Background: a box for wafer frames stands on three port pins. This cross member rests on the front two. Datum: pin-pattern centre at the box's underside; x right, y back, z up; millimetres.

- Pins: 12 diameter, at x ±115, y -80. Each needs a radial 90 degree groove with its apex at z 14.
- The port's deck may be as high as z 0.
- Side walls have housings with bottoms at x ±187.5, y -98.05 to -35.95, and a 2 wide groove at z 13, reaching x ±189.5.
- Wall screws: M4 at y -87 and -47, z 8.5, entering 6.4.
- The floor sheet lies on z 19, with one M3 screw at x 85, y -90.
- A 5 thick plastic catch hangs from a face at z 15 on M3 screws at (163.8, -89.8) and (149.7, -56.6).
- Load: 29 N per pin.
- Quantity: 200 yearly, for clean-room use.

Both pins must find their grooves in one piece, since their spacing decides how the box sits. I mill the base from 25 mm 6061-T6 plate, with grooves, ends and tongues from one zero.

The bar is 62 wide, which leaves 0.1 in the 62.1 mm housings, and spans 375 between their bottoms. A tongue 1.9 thick and 1.5 long at each end enters the wall's groove and fixes the height.

Only the pins and the screws from wall and floor need depth, so three bays leave a 4 mm web, two 52 mm pads and two end feet. The V grooves run out of the pads at both ends, which lets the cutter pass and water drain. The underside is at z 0.5, clear of the deck.

The feet are 11.5 long, so the M4 threads are blind, 7.5 deep, and take the full 6.4 of screw. The catch's threads go through the web in the right-hand bay, where its face is at z 15.

The model, in FreeCAD:

```python
"""Front base."""

from math import acos, atan2, degrees

import FreeCAD as App
import Part
from FreeCAD import Vector

WIDTH = 391
DEPTH = 386
RAIL_SPAN = 371
FLOOR_Z = 19
GROOVE_W = 2
BASE_GROOVE_Z = 13
FLOOR_FRONT_SCREWS = [(85, -90)]
BASE_SCREW_Z = 8.5
FRONT_SCREWS = [(y, BASE_SCREW_Z) for y in (-87, -47)]
M3 = {"tap": 3, "tap_depth": 6, "d": 2.5, "depth": 8}
M4 = {"tap": 4, "tap_depth": 11, "d": 3.3, "depth": 14}
SHORT_M4 = {**M4, "tap_depth": 7.5, "depth": 9.5}  # blind in the bases' feet
BASE_Z = 0.5
WEB_Z = 15
VEE_Z = 14
FOOT_X = 176
FRONT_PAD_X = (78, 130)
FRONT_BASE_Y = (-98, -36)
KINEMATIC_PIN = (115, -80)
HOUSING, TONGUE_L, BASE_FIT = 2, 1.5, 0.1  # each end is let into its side plate, with a tongue in the groove
BASE_SPAN = RAIL_SPAN + 2 * HOUSING
WIRE_D = 2.5
BAIL_X = 192
BAIL_Y = -156
BAIL_R = 47
SHUT = -222  # heading, in degrees, of the box's wire lock (the bail) when shut; the catch's place follows from its swing
PARK_DEPTH = 3.2
PARKED = degrees(acos((WIDTH / 2 - PARK_DEPTH + WIRE_D / 2 - BAIL_X) / BAIL_R))  # the bail's heading when parked open
SWING = PARKED - SHUT
CATCH_T = 5
CATCH_R = 90
CATCH_PITCH = 36
JAW_ANGLE = 180 - SWING / 2
CATCH_AT = App.Placement(
    Vector(BAIL_X, BAIL_Y, WEB_Z - CATCH_T),
    App.Rotation(Vector(0, 0, 1), PARKED + JAW_ANGLE - 90),
) * App.Placement(Vector(0, CATCH_R, 0), App.Rotation())
CATCH_SCREWS = [CATCH_AT.multVec(Vector(0, s * CATCH_PITCH / 2, 0)) for s in (-1, 1)]


def tapped_hole(size, mouth, direction):
    """What a blind tapped hole takes away, from its mouth inwards."""
    thread = Part.makeCylinder(size["tap"] / 2, size["tap_depth"], mouth, direction)
    drill = Part.makeCylinder(size["d"] / 2, size["depth"], mouth, direction)
    return thread.fuse(drill)


def base_block(span, z, height, tongue=0):
    front, back = span
    length = BASE_SPAN + 2 * tongue
    return Part.makeBox(length, back - front, height, Vector(-length / 2, front, z))


def base_bar(span, end_screws, floor_screws):
    """A tongue and two threads at each end, and threads for the floor."""
    bar = base_block(span, BASE_Z, FLOOR_Z - BASE_Z)
    tongue_t = GROOVE_W - BASE_FIT
    tongue = base_block(span, BASE_GROOVE_Z - tongue_t / 2, tongue_t, TONGUE_L)
    bar = bar.fuse(tongue).removeSplitter()
    for s in (-1, 1):
        for y, z in end_screws:
            bar = bar.cut(tapped_hole(SHORT_M4, Vector(s * BASE_SPAN / 2, y, z), Vector(-s, 0, 0)))
    for x, y in floor_screws:
        bar = bar.cut(tapped_hole(M3, Vector(x, y, FLOOR_Z), Vector(0, 0, -1)))
    return bar


def vee(x, y):
    """A V groove from the cassette's axis out through (x, y)."""
    corners = [Vector(0, -VEE_Z, 0), Vector(0, VEE_Z, 0), Vector(0, 0, VEE_Z)]
    profile = Part.Face(Part.makePolygon(corners + corners[:1]))
    groove = profile.extrude(Vector(FOOT_X, 0, 0))
    return groove.rotated(Vector(0, 0, 0), Vector(0, 0, 1), degrees(atan2(y, x)))


inner, outer = FRONT_PAD_X
base = base_bar(FRONT_BASE_Y, FRONT_SCREWS, FLOOR_FRONT_SCREWS)

# Three bays leave two pads and two feet
for x1, x2 in ((-FOOT_X, -outer), (-inner, inner), (outer, FOOT_X)):
    base = base.cut(Part.makeBox(x2 - x1, DEPTH / 2, WEB_Z, Vector(x1, -DEPTH / 2, 0)))

for s in (-1, 1):
    base = base.cut(vee(s * KINEMATIC_PIN[0], KINEMATIC_PIN[1]))

# The catch's threads go through the web
for at in CATCH_SCREWS:
    base = base.cut(Part.makeCylinder(M3["tap"] / 2, FLOOR_Z, Vector(at.x, at.y, BASE_Z)))

result = base
Part.show(result)
```
